- A fairing for the lift motor at the end of a drone's arm. Thrust goes from motor to arm through a metal saddle, not through this part.
- Datum: where the motor's axis (z, up) crosses the arm's axis (x, toward the wing); mm.
- Motor: its turning bell is 60 across, underside at z 19.5.
- Arm: 25 tube, from x 21 on.
- Saddle: 31 wide; ahead of x -16 it narrows to a tongue, top face z 6, with M3 clearance holes at x -30, y ± 4.5, open from below. Behind the motor its socket goes round the arm, 31 across to x 30 and 28 across to x 38.
- Controller: 65 x 35, centred at x -12.5, from z 1 down to -17. Motor plug: 20 x 7 x 13 at x -8, y 22, z 3.
- A separate cover closes the underside, x -60 to 38.5, below z -7; screws at x -28, y ± 22 and x 19, y ± 26.
- Air to 30 m/s, about 1 N; rain, handling.
- 240 a year.

With no thrust to carry, the pod can be a thin shell. It is a smooth drop shape, 129 mm long and 70 mm wide, so I sinter it in PA12 with a 1.1 mm wall; moulds for such a closed form would need cores.

The widest point lies near the motor, where a 62 mm mouth is 1 mm wider all round than the bell, which turns 2.8 mm above its rim. The underside is open from x -60 to 39, so controller and plugs can be reached once the cover is off.

It is held at both ends. In front, a 15 x 17 mm seat stands on the saddle's tongue, with two M3 inserts for screws from below. Behind, the neck is bored 25.6 mm and bonded round the arm. A sintered bore can come out 0.3 mm small: one of 25.15 mm, with room for a thin glue line only, could end at 24.85 mm and not go on. This one is still 25.3 mm then; the glue fills the gap, and 0.9 mm of wall is left at the neck's end. The sides beside the motor only guide the air and hold the cover. Four small lugs with 1.7 mm pilot holes take the cover's tapping screws.

The model, in build123d:

```python
"""Pod. Its nose is screwed to the saddle's beak and its neck bonded to the arm, so the sides beside the motor only fair it."""

import math
from bisect import bisect
from functools import cache
from build123d import *

SIDES = LEFT, RIGHT = -1, 1
NECK_PLAY = 0.6  # a sintered bore can come out 0.3 small; the glue fills the gap
INSERT_D, INSERT_L = 4, 4  # M3 heat-set insert
BUTT = 0.2
ARM = (25, 1)
POD = [(-77, 2.5, -2.5, 2.5, 2), (-72, 7.5, -6.5, 6.5, 2), (-55, 17, -12, 11.5, 2.1), (-30, 28, -17.5, 16, 2.3), (-5, 35, -21, 18.5, 2.5),
       (15, 33.5, -20.5, 18.5, 2.5), (32, 23, -17, 16.5, 2.3), (46, 14.6, -14.2, 14.2, 2), (52, 13.7, -13.7, 13.7, 2)]
POD_WALL, POD_MOUTH = 1.1, 62
POD_COVER = (-60, 38.5)
POD_SPLIT = -7
POD_SCREWS = [(x, s * y) for x, y in ((-28, 22), (19, 26)) for s in SIDES]
BEAK_Z = 6
BEAK_SCREWS = [(-30, s * 4.5) for s in SIDES]


def brick(x0, x1, y0, y1, z0, z1):
    return Solid.make_box(x1 - x0, y1 - y0, z1 - z0, Plane((x0, y0, z0)))


def peg(d, a, b):
    a, b = Vector(a), Vector(b)
    return Solid.make_cylinder(d / 2, (b - a).length, Plane(a, z_dir=b - a))


def lofted(wires, ruled=False):
    return Solid(Shell([*Shell.make_loft(wires, ruled).faces(), Face(wires[0]), Face(wires[-1])])).fix()


def row_at(rows, x):
    """The row at x, on curves that pass through the given rows and never overshoot them."""
    k = min(max(bisect([r[0] for r in rows], x) - 1, 0), len(rows) - 2)

    def rate(i):
        return [(v - u) / (rows[i + 1][0] - rows[i][0]) for u, v in zip(rows[i], rows[i + 1])]

    def slope(i):
        if i in (0, len(rows) - 1):
            return rate(min(i, len(rows) - 2))
        return [2 * p * q / (p + q) if p * q > 0 else 0 for p, q in zip(rate(i - 1), rate(i))]

    h = rows[k + 1][0] - rows[k][0]
    t = (x - rows[k][0]) / h
    return [(1 + 2 * t) * (1 - t) ** 2 * a + t * (1 - t) ** 2 * h * p + t * t * (3 - 2 * t) * b + t * t * (t - 1) * h * q
            for a, b, p, q in zip(rows[k], rows[k + 1], slope(k), slope(k + 1))]


def oval(rows, x, inset=0, draft=0):
    """The section at x, inset from the outside. Its halves lean by draft toward the plane of symmetry."""
    _, half, z0, z1, n = row_at(rows, x)
    wall = [inset * math.hypot(1, (q - p) / 2) for p, q in zip(row_at(rows, x - 1), row_at(rows, x + 1))]
    half, z0, z1 = half - wall[1], z0 + wall[2], z1 - wall[3]
    edges = []
    for side in SIDES:
        points = []
        for k in range(13):
            c, s = math.cos(k * math.pi / 12), math.sin(k * math.pi / 12)
            r = (abs(c) ** n + abs(s) ** n) ** (-1 / n)
            points.append(Vector(x, side * half * r * s, (z0 + z1) / 2 - ((z1 - z0) / 2 - draft * half * r * s) * r * c))
        step = half * math.pi / 12
        edges.append(Edge.make_spline(points, [Vector(0, side, draft) * step, Vector(0, -side, draft) * step], parameters=list(range(13)), scale=False))
    return Wire(edges)


@cache
def pod_shell():
    x0, x1 = POD[0][0], POD[-1][0]
    with BuildPart() as pod:
        add(lofted([oval(POD, x) for x in (x0, -74, -68, -58, -45, -30, -15, 0, 14, 26, 36, 44, x1)]))
        add(lofted([oval(POD, x, POD_WALL) for x in (-68, -58, -45, -30, -15, 0, 14, 26, 36, 41)]), mode=Mode.SUBTRACT)
        add([peg(ARM[0] + NECK_PLAY, (30, 0, 0), (x1, 0, 0)), peg(POD_MOUTH, (0, 0, 4), (0, 0, 30))], mode=Mode.SUBTRACT)
    return pod.part


@cache
def within_pod():
    return lofted([oval(POD, x, POD_WALL / 2) for x in (-58, -45, -30, -15, 0, 14, 26, 36)])


seat = BEAK_SCREWS[0][0]
with BuildPart() as pod:
    add(pod_shell())
    add(brick(POD_COVER[0] - BUTT, POD_COVER[1] + BUTT, -40, 40, -30, POD_SPLIT + 0.1), mode=Mode.SUBTRACT)
    add(brick(seat - 9, seat + 6, -8.5, 8.5, BEAK_Z, 30) & within_pod())  # seat on the beak
    add([peg(INSERT_D, (x, y, BEAK_Z), (x, y, BEAK_Z + INSERT_L + 2.5)) for x, y in BEAK_SCREWS], mode=Mode.SUBTRACT)
    for x, y in POD_SCREWS:  # lugs for the cover
        add(brick(x - 3, x + 3, *sorted((y - math.copysign(3, y), y * 2)), POD_SPLIT + 0.1, POD_SPLIT + 6) & within_pod())
        add(peg(1.7, (x, y, POD_SPLIT), (x, y, POD_SPLIT + 6)), mode=Mode.SUBTRACT)

result = pod.part
```
